In a robot joint reducer the upper row of main balls needs a fixed outer race, and this ring is that race. Its seat on the housing is z 0, and it points up into the robot arm.

- Forty-two 10 mm balls on a 171 circle at z 6.5. They are lowered in from above after this ring is fitted, and then press outward and down at 45° under preload. Row load 8.9 kN radial.
- The housing below has a 186.00 bore, 4.7 deep.
- Loose 5 mm pins on a 175 circle end at z −4.6 and must not climb out. An orbiting disc reaches up to z −4.5.
- The arm's bore is 199 H7 and surrounds the ring.
- No room for screws from above into the housing.
- Oil bath, up to 70 °C. Volume 4,000 a year.

Preload pushes the balls down and outward, so it holds this ring on its seat. A press fit is therefore enough and no screws are needed: the pilot is 186.04 in a 186.00 bore.

The ring is 100Cr6, forged and turned. The raceway is induction-hardened and ground in one holding with the pilot. The groove radius is 5.15. Its lower shoulder, bored to 172, carries the track round to 83° for when tilt steepens the contact. Above the groove the bore is a straight 181.1, just wide enough for the balls, 181 across, to drop in.

The pilot lip reaches down 4.2 mm. That puts its end 0.4 above the loose pins and 0.3 clear of the disc. The body is 15 high and 199 across, to h7, so it follows the housing into the arm's bore. Eight M4 threads are tapped into the rim.

CAD program (build123d, mm):

```python
"""Spigot ring."""

import math
from collections import namedtuple
from build123d import *

LEAD = 0.5  # chamfer on pilots, bores and handled edges
BREAK = 0.3  # chamfer on small edges and hole mouths
ROOT_R = 0.5  # radius in the corners of hardened and moulded pieces
Thread = namedtuple("Thread", "d pitch core clear")  # core: tap drill; clear: clearance hole
M4 = Thread(4, 0.7, 3.3, 4.5)
HOUSING_Z = 2  # the output face stands proud of the housing
SEAL_HOUSING_H = 35
BEARING_RING_H = 12.5
PIN_RING_H = 37.5
SPIGOT_RING_H, SPIGOT_D = 15, 199
RIM_EDGE = 1
PILOT_D = 186
PILOT_PRESS = 0.04
SPIGOT_LIP_H = 4.2
RIM_CIRCLE, RIM_HOLES = 189, 8
RIM_THREAD_L = 5
BALL_CIRCLE = 171
BALL_D = 10
BALL_SPAN = 52
RACE_R, CONTACT_ANGLE = 5.15, 45
RACE_SHIFT = (RACE_R - BALL_D / 2) * math.cos(math.radians(CONTACT_ANGLE))  # how far a groove's centre lies off the ball's, each way
RACE_SHOULDER_D = 172  # the outer raceways reach 83 degrees
OUTER_RACE_D = BALL_CIRCLE + 2 * (RACE_R - RACE_SHIFT)
DISC_T = 13.9
DISC_PLAY = 0.1
SPACER_T = 2
STACK_H = 2 * (DISC_T + DISC_PLAY) + SPACER_T
FLANGE_H = 52.5
BEARING_RING_Z = HOUSING_Z + SEAL_HOUSING_H
PIN_RING_Z = BEARING_RING_Z + BEARING_RING_H
SPIGOT_RING_Z = PIN_RING_Z + PIN_RING_H
MIDDLE_Z = FLANGE_H + STACK_H / 2
UPPER_BALL_Z = MIDDLE_Z + BALL_SPAN / 2
Corner = namedtuple("Corner", "d z chamfer arc fillet", defaults=(0, 0, 0))  # arc: radius of the edge that ends here, + clockwise


def polar(radius, angle):
    return radius * math.cos(math.radians(angle)), radius * math.sin(math.radians(angle))


def on_circle(circle, angles):
    """Points on a circle of this diameter."""
    return [polar(circle / 2, angle) for angle in angles]


def evenly(count, first=0):
    """Evenly spaced angles; first is counted in pitches."""
    return [(k + first) * 360 / count for k in range(count)]


RIM_POINTS = on_circle(RIM_CIRCLE, evenly(RIM_HOLES))


def half_section(*corners):
    """The half section of a round piece, through corners (diameter, z, chamfer, arc, fillet)."""
    corners = [Corner(*corner) for corner in corners]
    with BuildSketch() as section:
        with BuildLine():
            for last, this in zip(corners[-1:] + corners, corners):
                ends = (last.d / 2, last.z), (this.d / 2, this.z)
                RadiusArc(*ends, this.arc) if this.arc else Line(*ends)
        make_face()
        for corner in corners:
            vertex = section.vertices().sort_by_distance((corner.d / 2, corner.z, 0))[0]
            if corner.chamfer:
                chamfer(vertex, corner.chamfer)
            if corner.fillet:
                fillet(vertex, corner.fillet)
    return Plane.XZ * section.sketch


def root(d, z):
    """A rounded inside corner."""
    return Corner(d, z, fillet=ROOT_R)


def race_rise(across):
    """How far from the balls' plane a raceway ends, at a shoulder this far from the middle of its groove."""
    return math.sqrt(RACE_R**2 - across**2) - RACE_SHIFT


OUTER_RACE_RISE = race_rise((RACE_SHOULDER_D - BALL_CIRCLE) / 2 + RACE_SHIFT)


def drilled_depth(thread, length):
    """A blind tapped hole is drilled three pitches deeper than its thread."""
    return length + 3 * thread.pitch


def tapped(thread, length, drilled=None):
    """A blind tapped hole with a broken mouth, down from z = 0."""
    floor = -(drilled or drilled_depth(thread, length))
    corners = (0, 0), (thread.d + 2 * BREAK, 0), (thread.d, -BREAK), (thread.d, -length), (thread.core, -length), (thread.core, floor), (0, floor)
    return Solid.revolve(half_section(*corners).face(), 360, Axis.Z)


def face(z, points, down=False):
    """Places on the face at height z, looking up or down out of the piece."""
    return [Location((x, y, z), (180 if down else 0, 0, 0)) for x, y in points]


top, ball, pilot = SPIGOT_RING_H, UPPER_BALL_Z - SPIGOT_RING_Z, PILOT_D + PILOT_PRESS
with BuildPart() as ring:
    revolve(half_section((RACE_SHOULDER_D, -SPIGOT_LIP_H, BREAK), (pilot, -SPIGOT_LIP_H, LEAD), root(pilot, 0), (SPIGOT_D, 0, BREAK), (SPIGOT_D, top, RIM_EDGE),
                         (OUTER_RACE_D, top, BREAK), (OUTER_RACE_D, ball + RACE_SHIFT), Corner(RACE_SHOULDER_D, ball - OUTER_RACE_RISE, arc=RACE_R)), Axis.Z)
    with Locations(face(top, RIM_POINTS)):
        add(tapped(M4, RIM_THREAD_L), mode=Mode.SUBTRACT)

result = ring.part
```
